This part joins the head of a waitress-shaped robot to its neck and hides the gap above the shoulders. Heights run from the top face of a steel neck hub, 37.6 mm across. The hub has three M5 radial threads at -6.5 mm, one straight behind and one 55° to either side. On the hub sits a cable socket with an 18 mm hexagon, 4 mm high, and a 15 mm plug screws into it before the head is lowered. The head weighs 1.2 kg and ends at height 0 in a round neck, 90 mm outside with a 3 mm wall, to which this part stays fixed. The shoulders are roughly elliptical, with half axes of 52 x 35 mm at -17, 86 x 41 at -24, 133 x 49 at -32 and 164 x 58 at -41, and are cut off level at -14. The head must come off for service. 200 a year.

The underside has to follow a double-curved shoulder, and only 200 are needed a year, so I print it in ABS, standing on its flat top, and paint it.

The top is 98 mm across and has a groove 3 mm deep for the head's neck, with 0.4 mm of room on each side for adhesive. Below an 8 mm upright band the outside flares to 104 mm and runs down over the shoulders, 0.4 mm clear of them, so hardly any gap shows.

Inside, a 38.1 mm pocket slips over the hub and centres the head. The web above it rests on the hub and has a 24 mm bore, which clears the socket's hexagon, 20.8 mm across corners, and the plug.

Three M5 screws enter from behind, where guests see them least. Their heads sit in 9.2 mm counterbores, on 5 mm of wall around the pocket.

The part in CadQuery (millimetres):

```python
"""Collar. z = 0 is its flat top, 3 mm above the hub's top face.
TORSO's first column, TORSO_TOP and the _Z values are heights above the floor, where the hub's top face is at 1228.
The shoulders are two formed skins, front and rear: each is drawn as it lies on its forming table, then set upright and cut from the collar."""

import math
import cadquery as cq

DRAFT = 3
FOOT = 8  # how far a skin runs on under its parting, down to the forming table
BOND = 0.1
HEAD_WALL = 3
TORSO_TOP = 1214
TORSO = (
    (896, 104, 85, 2.3, 85, 2.3), (908, 104, 85, 2.3, 85, 2.3), (918, 103, 84, 2.3, 84, 2.3), (927, 99, 80, 2.3, 78, 2.3),
    (936, 95.5, 76.5, 2.3, 72.5, 2.3), (943, 95.5, 76.5, 2.3, 72.5, 2.3), (975, 110, 85, 2.5, 80, 2.7), (1005, 127, 96, 2.7, 85, 3.1),
    (1028, 136, 104, 2.9, 87, 3.4), (1052, 139.5, 110, 3, 88, 3.65), (1076, 140, 113, 3.1, 88, 3.8), (1100, 142, 107, 3, 88, 3.6),
    (1130, 147, 96, 2.9, 86, 3.25), (1158, 161, 81, 2.6, 78, 2.7), (1175, 173.5, 68, 2.35, 68, 2.35), (1187, 164, 58, 2.3, 58, 2.3),
    (1196, 133, 49, 1.8, 49, 1.8), (1204, 86, 41, 1.9, 41, 1.9), (1211, 52, 35, 2, 35, 2), (1220, 33, 29, 2, 29, 2),
)
NECK_Z = 1231
NECK_R = 45
NECK_GROOVE = 3
COLLAR_H, COLLAR_BAND, COLLAR_FLARE, COLLAR_FOOT_R, COLLAR_BORE = 45, 8, 12, 52, 24  # it flares under an upright band; the neck's plug passes its bore
COLLAR_R, COLLAR_SCREW_Z, COLLAR_SCREW_SEAT, COLLAR_SCREWS = 49, 1221.5, 24, (35, 90, 145)  # the screws stand at the back
NECK_HUB_Z = 1210
NECK_HUB_D = 37.6
NECK_HUB_L = 18


def running(steps):
    """The running totals of the steps, from 0."""
    totals = [0]
    for step in steps:
        totals.append(totals[-1] + step)
    return totals


def span(knots, at):
    """The index of the last knot that is not past that value."""
    return sum(knot <= at for knot in knots) - 1


def fair(rows):
    """A natural spline through the rows: gives the row at any share of the way along them."""
    steps = [max(abs(v - u) for u, v in zip(a, b)) for a, b in zip(rows, rows[1:])]
    knots, bends = running(steps), [[0.0] * len(rows[0]) for _ in rows]
    for _ in range(30):
        for k, (h, g) in enumerate(zip(steps, steps[1:]), 1):
            bends[k] = [(6 * ((c - b) / g - (b - a) / h) - h * p - g * q) / (2 * (h + g)) for a, b, c, p, q in zip(*rows[k - 1:k + 2], bends[k - 1], bends[k + 1])]

    def row(share):
        k = min(max(span(knots, share * knots[-1]), 0), len(steps) - 1)
        t, h = (share * knots[-1] - knots[k]) / steps[k], steps[k]
        return [a + (b - a) * t - h * h / 6 * t * (1 - t) * ((2 - t) * p + (1 + t) * q) for a, b, p, q in zip(rows[k], rows[k + 1], bends[k], bends[k + 1])]

    return row


def arch(row, share, count):
    """One section of a half skin, standing on the forming table: evenly spaced points, each with its tangent."""
    x0, y0, x1, y1, depth, n = row(share)
    half = math.hypot(x1 - x0, y1 - y0) / 2
    ux, uy = (x1 - x0) / (2 * half), (y1 - y0) / (2 * half)
    run = [b - a for a, b in zip(row(share - 0.02), row(share + 0.02))]
    lean = [math.tan(math.radians(DRAFT)) * min(math.hypot(*run[k:k + 2]) / abs(run[k] * uy - run[k + 1] * ux), 4) for k in (0, 2)]

    def point(t):
        c, s = -math.cos(t), math.sin(t)
        r = (abs(c) ** n + abs(s) ** n) ** (-1 / n)
        z = (depth + FOOT) * r * s - FOOT
        u = r * c * (half - z * (lean[0] * (1 - r * c) + lean[1] * (1 + r * c)) / 2)
        return (x0 + x1) / 2 + u * ux, (y0 + y1) / 2 + u * uy, z

    fine = [point(k * math.pi / 240) for k in range(241)]
    way = running(math.dist(a, b) for a, b in zip(fine, fine[1:]))
    turns = []
    for k in range(count):
        s = way[-1] * k / (count - 1)
        i = min(span(way, s), 239)
        turns.append((i + (s - way[i]) / (way[i + 1] - way[i])) * math.pi / 240)
    return [(cq.Vector(point(t)), cq.Vector(point(t + 1e-4)) - cq.Vector(point(t - 1e-4))) for t in turns]


def lattice(rows, along=72, across=33):
    """Points on a half skin, each with its outward normal. A row is (x0, y0, x1, y1, depth, fullness)."""
    row, out = fair(rows), []
    for k in range(along):
        here, behind, ahead = (arch(row, k / (along - 1) + d, across) for d in (0, -1e-3, 1e-3))
        out.append([(p, t.cross(b[0] - a[0]).normalized()) for (p, t), a, b in zip(here, behind, ahead)])
    side = math.copysign(1, out[along // 2][across // 2][1].z)
    return [[(p, n * side) for p, n in line] for line in out]


def spline(line):
    return cq.Edge.makeSpline(line, parameters=list(range(len(line))))


def body(rows, inset=0.0):
    """The solid under a half skin, or under the surface that lies inset inside it. It parts on z = 0, and its open ends slope down to the table."""
    floor = -FOOT - 0.2 * inset
    grid = [[p - n * inset for p, n in line] for line in lattice(rows)]
    grid = [[cq.Vector(p.x, p.y, floor) if k in (0, len(line) - 1) else p for k, p in enumerate(line)] for line in grid]
    skin = cq.Solid.makeLoft([cq.Wire.assembleEdges([spline(line)]) for line in grid]).Faces()[0]
    faces, toes = [skin], []
    for line, inner in ((grid[0], grid[1]), (grid[-1], grid[-2])):
        out = (line[-1] - line[0]).cross(cq.Vector(0, 0, 1)).normalized()
        out = out * math.copysign(1, out.dot(line[len(line) // 2] - inner[len(line) // 2]))
        toes.append(spline([cq.Vector(p.x, p.y, floor) + out * (0.3 * (p.z - floor)) for p in line]))
        faces.append(cq.Face.makeRuledSurface(spline(line), toes[-1]))
    rims = sorted(skin.Edges(), key=lambda e: e.positionAt(0.5).z)[:2]
    faces.append(cq.Face.makeFromWires(cq.Wire.assembleEdges([*rims, *toes])))
    return cq.Solid.makeSolid(cq.Shell.makeShell(faces)).fix()


def upright(table, depth, fullness):
    """Level rows, centred on x = 0, from those two columns of a table."""
    return tuple((-r[1], r[0], r[1], r[0], r[depth], r[fullness]) for r in table)


CHEST_ROWS, BACK_ROWS = upright(TORSO, 2, 3), upright(TORSO, 4, 5)
FRONT = cq.Location(cq.Plane.named("XZ"))  # from the forming table to the robot
REAR = cq.Location((0, 0, 0), (0, 0, 1), 180) * FRONT

collar = (
    cq.Workplane("XZ")
    .polyline([
        (0, 0), (COLLAR_R, 0), (COLLAR_R, -COLLAR_BAND), (COLLAR_FOOT_R, -COLLAR_BAND - COLLAR_FLARE),
        (COLLAR_FOOT_R, -COLLAR_H), (0, -COLLAR_H),
    ])
    .close()
    .revolve(360, (0, 0, 0), (0, 1, 0))
    .faces(">Z").edges().chamfer(0.8)
)

shoulder_box = cq.Solid.makeBox(140, 60, 81, cq.Vector(-70, TORSO_TOP + 0.4 - 60, -1))
for place, rows in ((FRONT, CHEST_ROWS), (REAR, BACK_ROWS)):
    half = body(rows, -0.4).intersect(shoulder_box)
    collar = collar.cut(cq.Workplane(obj=half.moved(cq.Location((0, 0, -NECK_Z)) * place)))

# the head's neck stands in this groove
groove = cq.Workplane("XY").circle(NECK_R + 0.4).circle(NECK_R - HEAD_WALL - 0.4).extrude(-NECK_GROOVE)
hub = cq.Workplane("XY", origin=(0, 0, NECK_HUB_Z + NECK_HUB_L + BOND - NECK_Z)).circle(NECK_HUB_D / 2 + 0.25).extrude(-30)
bore = cq.Workplane("XY").circle(COLLAR_BORE / 2).extrude(15, both=True)
collar = collar.cut(groove).cut(hub).cut(bore)

for a in COLLAR_SCREWS:
    way = (math.cos(math.radians(a)), math.sin(math.radians(a)), 0)
    seat = cq.Workplane(cq.Plane(origin=(0, 0, COLLAR_SCREW_Z - NECK_Z), xDir=(0, 0, 1), normal=way))
    collar = collar.cut(seat.circle(5.5 / 2).extrude(COLLAR_R))
    collar = collar.cut(seat.workplane(offset=COLLAR_SCREW_SEAT).circle(9.2 / 2).extrude(COLLAR_R))

result = collar
```
